A robot's cables leave the top of a hollow bracket through a swivelling conduit fitting. This part closes the bracket's head and holds the fitting.

Take the fitting's axis as x = y = 0 and the bracket's flat head as z = 0. The head has a 60 mm opening on the axis, M4 threads at (±28, ±26), and a usable face of 80 × 76. The fitting has an M48 × 1.5 thread 13 mm long. A flange 58 across sits on top, and a ring nut 56 across and 5 thick goes on from below, inside the opening.

The conduit arches up from here and swings with the arm: allow 50 N sideways, 300 mm up, all day long. It is in plain view and within reach of hands. We build 1,500 robots a year, with one of these in each.

The fitting's 13 mm thread less its 5 mm nut leaves 8 mm for the wall, and I use all of it: a thick plate gives the swinging conduit a stiff root. It is milled from 6061-T6 and powder coated.

The plate measures 72 × 68 and stays inside the bracket's face. A plain 48.5 mm hole passes the thread, and the nut clamps the fitting, so no large thread has to be cut here.

The swing gives 50 × 0.3 = 15 N m. Across screws 52 mm apart that is 15 / 0.052 / 2 = 144 N each, light work for M4.

The screws sit in counterbores 8.5 across and 4 deep. Button heads vanish in them, and 4 mm of metal stays underneath. They are 38 mm from the axis, so the 58 mm flange leaves them free for a key. Corners of 8 mm and a 2.5 mm bevel round the top suit a piece that people see and touch.

CAD program (FreeCAD, mm):

```python
"""Conduit plate."""

import FreeCAD as App
import Part
from FreeCAD import Vector

CENTRE = [(0, 0)]
CLEAR = {3: 3.4, 4: 4.5, 5: 5.5, 6: 6.6, 8: 9.0}  # ISO 273 medium


def pair(*points):
    """Each point and its twin across the middle plane."""
    return [(x, side * y) for x, y in points for side in (1, -1)]


def corners(x, y):
    return pair((x, y), (-x, y))


HEAD_PLATE_L, HEAD_PLATE_W, HEAD_PLATE_T, HEAD_SCREWS = 72, 68, 8, corners(28, 26)
FITTING_THREAD = 48


def rods(d, start, end, at):
    return [Part.makeCylinder(d / 2, end - start, Vector(x, y, start)) for x, y in at]


HEAD_PLATE_HOLES = (rods(FITTING_THREAD + 0.5, 0, HEAD_PLATE_T, CENTRE)
                    + rods(CLEAR[4], 0, HEAD_PLATE_T, HEAD_SCREWS)
                    + rods(8.5, HEAD_PLATE_T - 4, HEAD_PLATE_T, HEAD_SCREWS))
HEAD_PLATE_CORNER, HEAD_PLATE_BEVEL = 8, 2.5

plate = Part.makeBox(HEAD_PLATE_L, HEAD_PLATE_W, HEAD_PLATE_T,
                     Vector(-HEAD_PLATE_L / 2, -HEAD_PLATE_W / 2, 0))
upright = [e for e in plate.Edges if abs(e.CenterOfMass.z - HEAD_PLATE_T / 2) < 0.01]
plate = plate.makeFillet(HEAD_PLATE_CORNER, upright)
top = [e for e in plate.Edges if e.CenterOfMass.z > HEAD_PLATE_T - 0.01]
plate = plate.makeChamfer(HEAD_PLATE_BEVEL, top)
for hole in HEAD_PLATE_HOLES:
    plate = plate.cut(hole)

result = plate.removeSplitter()
Part.show(result)
```
